Between the shoulder blades, a cloth panel carries a controller on its rear face, and this part cushions the wearer from that panel and from the screws that come through it. Up from the panel's lower edge, its half width is 72 mm at 0, 84 at 55, 112 at 95, 134 at 155 and 132 at 203; the screws, flush in 12 mm washers 0.5 mm thick, stand 64 mm from the middle at 47 and 40 mm at 140, and the shoulder pads begin at 182.5 mm. Strap ends are sewn to the panel's front, under this part: two of 25 mm webbing, 1.5 mm thick, 58 mm from the middle and up to 23 mm, and the shoulder straps' 1 mm cloth from 150 mm up. Straps press the panel on the back with up to 180 N, for hours and in sweat; 200 are made a year.

The pad should spread the load as widely as the panel allows, so it follows the panel's outline: 144 mm wide at the foot and about 264 mm at the top. That is some 380 cm², and 180 N over it is only about 5 kPa.

At such a low pressure 5 mm of closed-cell EVA foam, of some 50 kg/m³, is enough, and it buries the 0.5 mm washers and the 1.5 mm webbing. It takes up no sweat and hardly gives at 5 kPa, where soft upholstery foam would lose about half its thickness. I leave it closed over the screws. Holes would make them easier to reach, but would put metal against the wearer. So the pad goes on after the screws, and has to be peeled off to reach them.

The top is a straight edge 182 mm up, 0.5 mm short of the shoulder pads, so the foams meet without a ridge. The corners are rounded, the side ones at 60 to 80 mm, so the edge is easy to bind and does not dig in.

It is cut flat by laser and bonded to the cloth. The foam bends to the back by itself, so it needs no moulded shape.

CAD program (CadQuery, mm):

```python
"""Back pad. Y is up, and the panel's lower edge lies at Y = 95; the face at Z = 5 is bonded to the panel."""

import cadquery as cq

PAD_T = 5
YOKE_HALF = [(72, 95, 15), (84, 150, 80), (112, 190, 80), (134, 250, 60), (132, 298, 20), (60, 300, 20), (30, 284, 30)]
PAD_TOP = 277


def mirrored(half):
    return half + [(-p[0], *p[1:]) for p in reversed(half) if p[0]]


corners = mirrored(YOKE_HALF[:4] + [(YOKE_HALF[4][0], PAD_TOP, 8)])

pad = cq.Workplane("XY").polyline([(x, y) for x, y, _ in corners]).close().extrude(PAD_T)
for x, y, radius in corners:
    pad = pad.edges("|Z").edges(cq.selectors.NearestToPointSelector((x, y, PAD_T / 2))).fillet(radius)

result = pad
```
